A robotic mower's shell stands on four plungers that rise when someone lifts it. At the foot of each, something must hold the return spring and stop the rise. Heights are from the plunger's foot, up positive.

- Plunger foot: flat, 9.6 mm across. An M4 screw with an 8 mm head comes up from below and clamps the part to it.
- Spring: 21 mm outside, 1 mm wire, pressing down with 4.4 to 6.3 N; it must stay centred.
- A fixed tube round the plunger, 16.1 mm outside and 11.1 mm inside, ends at 6 mm. The part must land on it and end the lift there.
- Worst load: the whole mower, 9.4 kg or 92 N, hanging from one corner.
- Exposed to wet grass underneath.
- Quantity: 400,000 a year.

The load decides the floor. The tube lands at a mean radius of 6.8 mm, while the screw's head supports the seat out to 4 mm. That bends the floor with 92 x 2.8 = 258 N mm. Round the edge of the head, a floor 2.5 mm thick sees about 10 MPa, which acetal takes easily. The landing area of 106 mm² sees 0.9 MPa.

The floor lies level with the plunger's foot, so the part adds nothing to the 6 mm of lift.

A rim 1.2 mm high stands round a recess of 21.4 mm. It is a little higher than the spring's wire and leaves 0.2 mm a side, enough to centre the end coil.

Acetal doesn't rust and hardly swells in wet grass. The piece is a plain cup with a 4.4 mm hole and no undercuts, so a two-plate mould with several cavities suits it.

The part in build123d (millimetres):

```python
"""Spring seat."""

import math
from build123d import *

WALL, THIN = 3.2, 2.5
CLEAR = 4.4
DECK_Z = 141.5
PLUNGER_FOOT_Z = 112
LIFT_SPRING = (1.0, 21, 3.5, 40, DECK_Z - WALL - PLUNGER_FOOT_Z)


def contour(corners, grow=0.0):
    """A closed outline through corners (x, y, and a radius if it is round), moved outward by grow."""
    if sum(a[0] * b[1] - a[1] * b[0] for a, b in zip(corners, [*corners[1:], corners[0]])) < 0:
        corners = corners[::-1]
    points, turns = [Vector(c[:2]) for c in corners], []
    for k, corner in enumerate(corners):
        u, v = (points[k] - points[k - 1]).normalized(), (points[(k + 1) % len(points)] - points[k]).normalized()
        tip = points[k] + (u + v).cross(Vector(0, 0, grow)) / (1 + u.dot(v))
        turn = math.atan2(u.cross(v).Z, u.dot(v))
        r = max(corner[2] + grow * math.copysign(1, turn), 0.3) if any(corner[2:]) else 0
        run = r * math.tan(abs(turn) / 2)
        turns.append((tip - u * run, tip + (v - u).normalized() * r * (1 / math.cos(turn / 2) - 1), tip + v * run) if r else (tip,))
    edges = []
    for turn, after in zip(turns, [*turns[1:], turns[0]]):
        if len(turn) > 1:
            edges.append(Edge.make_three_point_arc(*turn))
        edges.append(Edge.make_line(turn[-1], after[0]))
    return Wire(edges)


def section(*corners):
    """The half section, as radius and height, of a round piece."""
    return Plane.XZ * Face(contour(corners))


r, bore = LIFT_SPRING[1] / 2, LIFT_SPRING[1] / 2 + 0.2
with BuildPart() as seat:
    revolve(section((CLEAR / 2, -THIN), (r + 1.3, -THIN), (r + 1.4, 0), (r + 1.35, 1.2), (bore, 1.2), (bore, 0), (CLEAR / 2, 0)), Axis.Z)

result = seat.part
```
